Seal a flat lid on a cast wiring box against oil mist. The box is vented, so there is no pressure across the joint. About 300 a year are needed, and service staff will open the lid now and then.

The box's rim is 72 x 49 mm with R3 corners; the casting's draft makes it 50.3 mm high in the middle. Its opening is 62 x 40 mm, R3, with a boss of radius 4.5 in each corner, centred 31.5 and 20 mm from the middle. An M3 screw enters each boss. The lid is 2 mm aluminium sheet, 72 x 49 mm with R3 corners, and covers the rim but for the draft, up to 0.6 mm at each long side.

A steel washer, Ø5 and 0.5 mm thick, lies round each screw between lid and box. It takes the clamping force and fixes the gap at 0.5 mm. The rim is milled flat but the sheet is not perfectly so.

With no pressure to hold and a thin lid that may bow, the seal should be soft. Solid rubber would push the sheet up between the screws. I use closed-cell nitrile foam, which resists oil.

It is 0.8 mm thick. The washers stop the lid at 0.5 mm, so at the screws the foam is squeezed by 0.3 mm, or 38 %, however hard they are tightened. Where the sheet bows away between them the squeeze is less, so the bow must stay well under 0.3 mm.

The outline follows the lid, and the window follows the opening round its four bosses. That leaves bands 5 mm wide at the short sides and 4.5 mm at the long ones. Each screw has a Ø5 hole that holds its washer in place, with 2 mm of foam left all round it, so the seal is not broken there.

A knife plotter cuts it from sheet. At 300 a year this needs no cutting die. Don't use a laser: nitrile foam is commonly blended with PVC, which gives off hydrogen chloride when it burns.

CAD program (FreeCAD, mm):

```python
"""Lid gasket."""

import FreeCAD as App
import Part
from FreeCAD import Vector

BOX_W = 72
BOX_H = 49
BOX_R = 3
ROOM_W = 62
ROOM_H = 40
ROOM_R = 3
BOSS_R = 4.5
GASKET_T = 0.8
GASKET_SPACER = (3.2, 5)  # sits in the gasket at each screw and sets its squeeze
LID_SCREWS = [(i * 31.5, j * 20) for i in (-1, 1) for j in (-1, 1)]  # x, y


def rounded_plate(length, width, radius):
    plate = Part.makeBox(length, width, GASKET_T, Vector(-length / 2, -width / 2, 0))
    corners = [e for e in plate.Edges if e.BoundBox.ZLength > GASKET_T / 2]
    return plate.makeFillet(radius, corners)


def screw_cylinders(radius):
    return [Part.makeCylinder(radius, GASKET_T, Vector(x, y, 0)) for x, y in LID_SCREWS]


room = rounded_plate(ROOM_W, ROOM_H, ROOM_R).cut(screw_cylinders(BOSS_R))

piece = rounded_plate(BOX_W, BOX_H, BOX_R)
piece = piece.cut(screw_cylinders(GASKET_SPACER[1] / 2))
piece = piece.cut(room)

result = piece
Part.show(result)
```
